Two steered drive wheels hang under the ends of one beam, which rocks on a pin in its middle. This piece is one of the beam's two upright sides.

x runs along the beam from the pin, y across it from its centre line.
- Bottom plate and cap are 155 apart.
- A hub of 110 diameter passes through at x 0, 80 above the bottom plate. It ends at y 114.
- Fixed walls of the vehicle stand at y 120, out to x 590.
- At x ±870 a ring of screw heads reaches 157 from the steering axis; a gearmotor begins at y 212.
- End plates between the two sides stand at x ±1,040 to 1,052.
- Each wheel pushes up with 31 kN at x ±870.
- 24 a year.

The side has to be narrow in the middle, where the fixed walls leave 120 mm, and wide at the ends, where it must pass outside the screws. A straight plate cannot do both. I bend one from 12 mm S355: its inner face runs at y 88 out to x 640, slopes outward, and continues at y 170 from x 745 to the end at 1,066. That clears the screw heads by 13 mm and the gearmotor by 30.

One bent plate avoids four butt welds in a part that sees every bump. The inside radii are 36 mm, three times the thickness.

The hub's hole is 110.4 mm, for an easy fit before welding, and the hub stands 14 mm proud for its fillet. This is also the weakest section: half of 31 kN over 12 x 44.6 mm is 29 MPa in shear.

CAD program (OpenSCAD, mm):

```openscad
// Rocker web. x is the brief's; y is up from the bottom plate; z is outward from the inner face at the middle, which lies 88 from the beam's centre line.

$fn = 96;
eps = 0.01;

SIDES = [-1, 1];

DRIVE_X = 870;
WELD_GAP = 0.4;
ROCKER_Z = 610;
ROCKER_ROOM = 710;
BOSS_D = 110;
DISC_Z = 418;
DISC_T = 25;
RACE_H = 60;
RING_STEP = 10;
RING_PILOT = 4;  // the slewing ring that carries each wheel is let this deep into the bottom plate above it, and sits this deep over a spigot on the disc below it
RING_Z = DISC_Z + DISC_T - RING_PILOT;
BEAM_Z = RING_Z + RING_STEP + RACE_H - RING_PILOT;
BEAM_T = 25;
BEAM_WEB_T = 12;
BEAM_CAP_T = 15;
BEAM_TOP = ROCKER_ROOM - 10;
BEAM_WEB_H = BEAM_TOP - BEAM_CAP_T - BEAM_Z - BEAM_T;
BEAM_WAIST = [640, 88];
BEAM_HEAD = [745, 170];
BEAM_END = [DRIVE_X + 196, BEAM_HEAD[1]];
BEAM_WEB = [
    for (s = SIDES)
        for (p = s < 0 ? [BEAM_END, BEAM_HEAD, BEAM_WAIST] : [BEAM_WAIST, BEAM_HEAD, BEAM_END])
            [s * p[0], p[1] - BEAM_WAIST[1]]
];

// The unit vector to the left of heading a.
function left(a) = [-sin(a), cos(a)];

// The arc about a bend at p, from heading a to heading b, at height h over the underside.
function bend(p, a, b, t, radius, h) =
    let (
        s = sign(b - a),
        under = radius + (s > 0 ? t : 0),
        centre = p + s * under / cos((b - a) / 2) * left((a + b) / 2),
        r = under - s * h,
        steps = ceil(abs(b - a) / 360 * $fn)
    )
    [for (i = [0:steps]) centre - s * r * left(a + (b - a) * i / steps)];

// The section of a bent sheet: path is its underside, radius the inside of each bend.
module strip(path, t, radius) {
    n = len(path) - 1;
    ways = [for (k = [0:n - 1]) let (d = path[k + 1] - path[k]) atan2(d[1], d[0])];

    function face(h) = concat(
        [path[0] + h * left(ways[0])],
        [for (k = [1:n - 1]) each bend(path[k], ways[k - 1], ways[k], t, radius, h)],
        [path[n] + h * left(ways[n - 1])]
    );

    under = face(0);
    over = face(t);
    polygon(concat(under, [for (i = [len(over) - 1:-1:0]) over[i]]));
}

// y is up, z points away from the other web
module rocker_web() {
    difference() {
        translate([0, BEAM_WEB_H, 0])
            rotate([90, 0, 0])
                linear_extrude(BEAM_WEB_H)
                    strip(BEAM_WEB, BEAM_WEB_T, 3 * BEAM_WEB_T);
        translate([0, ROCKER_Z - BEAM_Z - BEAM_T, -eps])
            cylinder(d = BOSS_D + WELD_GAP, h = BEAM_WEB_T + 2 * eps);
    }
}

rocker_web();
```
